The lift cylinder needs the piece that closes its top, guides and seals the 50 mm chromed plunger, and stops it at full stroke.

Datum: the top face of the barrel's head, measuring down. The head is 80 mm outside, threaded M68 × 2 for 28 mm, then bored 62 mm down to 51. A bleed hole enters at 44 and must open into the oil. A 57.5 mm collar on the plunger has to be stopped at 50. Above the head, 51 mm is free.

We stock guide tape 10 × 1.5, a U-cup 50 × 60 × 8, a wiper 50 × 58 and an O-ring 56 × 3. Pressure is up to 135 bar, and the plunger then pushes with 26.5 kN. The head may sit 5 in 1,000 out of square after welding. Seals must be changed on site. 60 a year.

A screwed-in sleeve does all three jobs. It hangs 50 mm into the head, where its end face stops the collar, and a 30 mm flange, 80 mm across, seats on top. Two 6 mm holes take a pin spanner for changing seals.

From the oil side come the O-ring, the guide tape, the U-cup and the wiper. The O-ring sits above the bleed hole, so trapped air can leave.

Apart from the seals, the plunger touches only the tape. The bore is 50.6 mm, which leaves 0.3 mm at the far end, 41 mm from the tape's middle. The head may therefore lean 7 in 1,000.

At the stop the thread holds 135 bar on the full 62 mm bore, 41 kN. With 16 mm of M68 that is about 25 MPa in shear.

It is turned from ductile iron tube, which won't score the chrome if they ever touch.

CAD program (CadQuery, mm):

```python
"""Cylinder gland. Its lower end face, which stops the collar, lies on z = 0, and z points up; the head's top face is at z = 50."""

import cadquery as cq

SIDES = (-1, 1)  # right, left
LEAD = 0.5  # lead-in chamfers
BODY_Z0 = 245
TUBE = 40
FLOOR_Z = BODY_Z0 + TUBE
STROKE = 1180
SEAT_T = 12
SEAT_Z = FLOOR_Z + SEAT_T
BARREL_L = 1230
BALL_SEAT_H = 9
CYLINDER_Z = SEAT_Z + BALL_SEAT_H
FOOT_H = 60
FOOT_SPIGOT = 8
GLAND_BORE = 50.6
GLAND_RELIEF = 4
COLLAR_L = 40
COLLAR_GAP = 3
HEAD_D, HEAD_SOCKET, HEAD_BORE, HEAD_BORE_L, GLAND_THREAD, GLAND_THREAD_L, GLAND_FLANGE = 80, 35, 62, 23, 68, 28, 30
ROD_SEAL = (60, 8.4, 4)
WIPER = (58, 5, 21)
O_GROOVE = (57.2, 3.6, 14)
GUIDE_STRIP = (53, 10.1, -16)
COLLAR_Z = CYLINDER_Z + FOOT_H + FOOT_SPIGOT + COLLAR_GAP
GLAND_Z = COLLAR_Z + COLLAR_L + STROKE
HEAD_Z = CYLINDER_Z + FOOT_H + BARREL_L - HEAD_SOCKET
GLAND_NOSE = HEAD_Z + HEAD_SOCKET + HEAD_BORE_L + GLAND_THREAD_L - GLAND_Z


def turn(points):
    """Revolves a half section of (radius, z) points about z."""
    return cq.Workplane("XZ").polyline(points).close().revolve(360, (0, 0), (0, 1))


def ring(outer, inner, z, width):
    return cq.Workplane("XY", origin=(0, 0, z)).circle(outer / 2).circle(inner / 2).extrude(width)


bore, nose, thread, r = GLAND_BORE / 2, HEAD_BORE / 2 - 0.05, GLAND_THREAD / 2, HEAD_D / 2
start, top = GLAND_NOSE - GLAND_THREAD_L + 8, GLAND_NOSE + GLAND_FLANGE
p = turn([(bore + LEAD, 0), (nose - 1, 0), (nose, 1), (nose, start), (thread - 1.5, start), (thread, start + 1.5), (thread, GLAND_NOSE - GLAND_RELIEF), (thread - 1.5, GLAND_NOSE - GLAND_RELIEF),
          (thread - 1.5, GLAND_NOSE), (r, GLAND_NOSE), (r, top - 1), (r - 1, top), (bore, top), (bore, LEAD)])
p = p.cut(ring(HEAD_D, O_GROOVE[0], O_GROOVE[2], O_GROOVE[1]))
for d, width, place in (GUIDE_STRIP, ROD_SEAL, WIPER):
    p = p.cut(cq.Workplane("XY", origin=(0, 0, GLAND_NOSE + place)).circle(d / 2).extrude(width))
p = p.cut(cq.Workplane("XY", origin=(0, 0, top)).pushPoints([(0, s * 34.5) for s in SIDES]).circle(6 / 2).extrude(-8))  # for a pin spanner

result = p
```
